- Job: the lower, shorter barrel of a toy roof gun; it also carries one end of a link that joins the two barrels.
- Datum: the front face of the plate on which the gun is built, measured forward along the barrel's axis.
- A stud fills the axis from 0 to 1.7 mm.
- From 8.5 to 11.3 mm a round neck grips the part on two lands, 3.14 mm apart.
- From 11.3 to 15.2 mm the link grips it with the same 3.14 mm fit.
- The barrel should show clearly ahead of the link; nothing limits it there.
- Both pieces are pushed over it by a child.
- Load: a finger's 5 N sideways at the tip.
- 60,000 a year.

A plain round bar of 3.2 mm gives both neighbours 0.06 mm of grip, so it needs no other fastening.

It runs from 2.3 to 23.8 mm, which makes it 21.5 mm long. At the back it stays 0.6 mm clear of the stud. A moulding gate leaves a stub up to 0.5 mm high on an end face, and the bar must not stand on that. In front, 8.6 mm shows beyond the link and reads as a muzzle.

The same 8.6 mm is the lever of a finger at the tip: 5 × 8.6 = 43 N mm on 3.2 mm³, or 13 MPa. ABS is strong enough.

Both ends have a 0.3 mm chamfer, so that neck and link start easily. The mould parts along the bar's length, which needs no draft on the gripping diameter.

CAD program (FreeCAD, mm):

```python
"""Short bar, along +z; z = 0 is its rear end, 2.3 mm in front of the plate's face."""

import FreeCAD as App
import Part
from FreeCAD import Vector

PITCH = 8.0
PLAY = 0.2  # between neighbouring blocks
GATE_ROOM = 0.6  # in front of a gate, whose stub stands up to 0.5 proud
LEAD_IN = 0.4
BAR = 3.2
STUD_HEIGHT = 1.7
BAR_SEAT = STUD_HEIGHT + GATE_ROOM  # the gun's bars stand clear of the studs under them
SHORT_BAR = 3 * PITCH - PLAY - BAR_SEAT
length = SHORT_BAR

rod = Part.makeCylinder(BAR / 2, length)
rims = [e for e in rod.Edges if isinstance(e.Curve, Part.Circle)]
rod = rod.makeChamfer(LEAD_IN - PLAY / 2, rims)

result = rod
Part.show(result)
```
